This part caps one end of a stator tooth, so that the coil can be wound round it without touching iron. Heights are from the core's end face, radii from the motor's axis.

- Tooth: 11 wide, free for winding from radius 43 to 54.5. The stator's bore has a radius of 41.8.
- A 2.2 mm hole in the core at radius 56.3, on the tooth's middle line, is there for locating.
- Slot films beside the tooth stand 2 mm above the core.
- Coil: 36 turns of 1.1 mm wire, wound under tension by a needle. Its end build is up to 7.2 mm.
- The turns must be kept off the rotor inside and the housing wall at radius 58.6.
- At one end of the core, a flat ring-shaped circuit board rests on twelve of these parts at height 11.
- 155 °C, then dip varnish. 480,000 a year.

Heat, wire tension and 480,000 a year point to injection moulding in PPS with 40 % glass. The mould parts at the face that lies on the core.

A saddle 10.9 mm wide, just inside the tooth's width, carries the wire. It is 3.2 mm high, which lifts the wire 1.2 mm above the films' edges, and 1.5 mm radii ease the bend. The coil then reaches 3.2 + 7.2 = 10.4 mm.

Two cheeks 18 mm wide and 11 mm high hold the turns in. They stand above the coil, so the board rests on them and not on wire. The inner cheek starts at radius 41.8, flush with the bore. The outer one ends at 56.5 on its middle line. Only the low foot that carries the locating peg goes further, to about 58.4, still clear of the wall.

A 2.04 mm peg enters the core's hole and places the part until the coil ties it down. The saddle is cored from below, leaving a 1.5 mm roof, to avoid a thick lump that would sink.

The model, in CadQuery:

```python
"""Tooth insulator."""

import math

import cadquery as cq

BORE_R = 41.8
TOOTH_W = 11
SHOE = 43
YOKE = 54.5
PEG_AT = 56.3
PEG_D = 2.2
SADDLE_H, CHEEK_H = 3.2, 11

v = TOOTH_W / 2 - 0.05
saddle = (
    cq.Workplane("YZ", origin=(SHOE - 0.8, 0, 0))
    .polyline([(-v, 0), (v, 0), (v - 0.1, SADDLE_H), (0.1 - v, SADDLE_H)])
    .close()
    .extrude(YOKE - SHOE + 1.8)
    .edges("|X and >Z")
    .fillet(1.5)
)

# cheeks that keep the end turns off rotor and frame
draft = CHEEK_H * math.tan(math.radians(0.6))
cheek_sides = (
    cq.Workplane("XY")
    .center(SHOE, 0)
    .rect(18, 18)
    .extrude(CHEEK_H, taper=0.6)
)
rotor_cheek = (
    cq.Workplane("XZ")
    .polyline(
        [
            (-BORE_R, 0),
            (-(SHOE - 0.05), 0),
            (-(SHOE - 0.05 - draft), CHEEK_H),
            (-(BORE_R + draft), CHEEK_H),
        ]
    )
    .close()
    .revolve(360, (0, 0), (0, 1))
    .intersect(cheek_sides)
)
frame_cheek = (
    cq.Workplane("XY")
    .center(YOKE + 1.25, 0)
    .rect(1.5, 18)
    .extrude(CHEEK_H, taper=0.6)
)

foot = (
    cq.Workplane("XY")
    .center(PEG_AT - 0.2, 0)
    .rect(4.4, 6)
    .extrude(1.6, taper=2)
)
peg = (
    cq.Workplane("YX", origin=(PEG_AT, 0, 0))
    .circle(PEG_D / 2 - 0.08)
    .extrude(2.8, taper=1)
)

# cored from below
core = (
    cq.Workplane("XY", origin=((SHOE + YOKE) / 2, 0, 0))
    .placeSketch(
        cq.Sketch().rect(YOKE - SHOE - 2, TOOTH_W - 3.2).vertices().fillet(1)
    )
    .extrude(SADDLE_H - 1.5, taper=3)
)

result = (
    saddle.union(rotor_cheek)
    .union(frame_cheek)
    .union(foot)
    .union(peg)
    .cut(core)
)
```
